Two small driven wheels move a 210 g toy over hard floors, and each needs a tyre: 200,000 a year.

Datum: the wheel's axis and the inner face of its rim.
- Rim: 12.4 mm across and 3 mm wide, with a ridge round its middle, 0.3 mm high and 1.2 wide at its foot.
- The axle runs 8 mm above the floor.
- The wheel turns in a well of 17.2 mm bore. Its end wall is 0.5 mm beyond the rim's outer face, and a gear turns 0.6 mm from the inner face.
- Each tyre carries about 0.6 N. The drive can give 5 mN m, and the tyre should grip well enough to use 2 or more.
- It must stay on when a child drags the toy sideways, and go on by hand without glue.

Grip and a glueless fit both call for a soft, stretchy material. TPE can be injection moulded in seconds and stripped off an undercut core, which suits 200,000 a year.

- The outside is 16 mm, as the axle height asks. That leaves 0.6 mm to the well, less about 0.1 for the stretch on the rim.
- The bore is 12.1 mm on a 12.4 mm rim, a stretch of 2.5 %, so the tyre holds itself on.
- A groove in the bore takes the rim's ridge and keeps the tyre from walking off sideways.
- It is as wide as the rim, 3 mm, because the gear and the well's end leave little more.
- The tread's edges are rounded by 0.7 mm.
- With a friction of 0.6, it passes 0.6 × 0.6 N × 8 mm = 2.9 mN m before it slips.

The model, in build123d:

```python
"""Tyre. Z runs outward along the wheel's axis from the toy's middle, so the rim's inner face lies at Z = 34.6."""

from math import atan2, degrees, radians, tan
from build123d import *

DRAFT = 1
TYRE_D = 16
RIM_D = 12.4
TYRE_Z = (34.6, 37.6)
RIM_BEAD = 0.3


class Taper(BasePartObject):
    """A boss or hole along Z with draft: d across at z0, growing toward z1."""

    def __init__(self, d, z0, z1, draft=DRAFT, mode=Mode.ADD):
        along = Plane((0, 0, z0), x_dir=(1, 0, 0), z_dir=(0, 0, z1 - z0))
        grown = d / 2 + abs(z1 - z0) * tan(radians(draft))
        super().__init__(Solid.make_cone(d / 2, grown, abs(z1 - z0), along) if draft else Solid.make_cylinder(d / 2, abs(z1 - z0), along), mode=mode)


def rod(d, z0, z1, mode=Mode.ADD):
    return Taper(d, z0, z1, draft=0, mode=mode)


def bead(d):
    with BuildPart() as ridge:
        for way in (1, -1):
            Taper(d, sum(TYRE_Z) / 2 + way * 2 * RIM_BEAD, sum(TYRE_Z) / 2, degrees(atan2(1, 2)))
    return ridge.part


with BuildPart() as tyre:
    rod(TYRE_D, *TYRE_Z)
    fillet(tyre.edges().filter_by(GeomType.CIRCLE), 0.7)
    rod(RIM_D - 0.3, *TYRE_Z, Mode.SUBTRACT)
    add(bead(RIM_D - 0.3), mode=Mode.SUBTRACT)

result = tyre.part
```
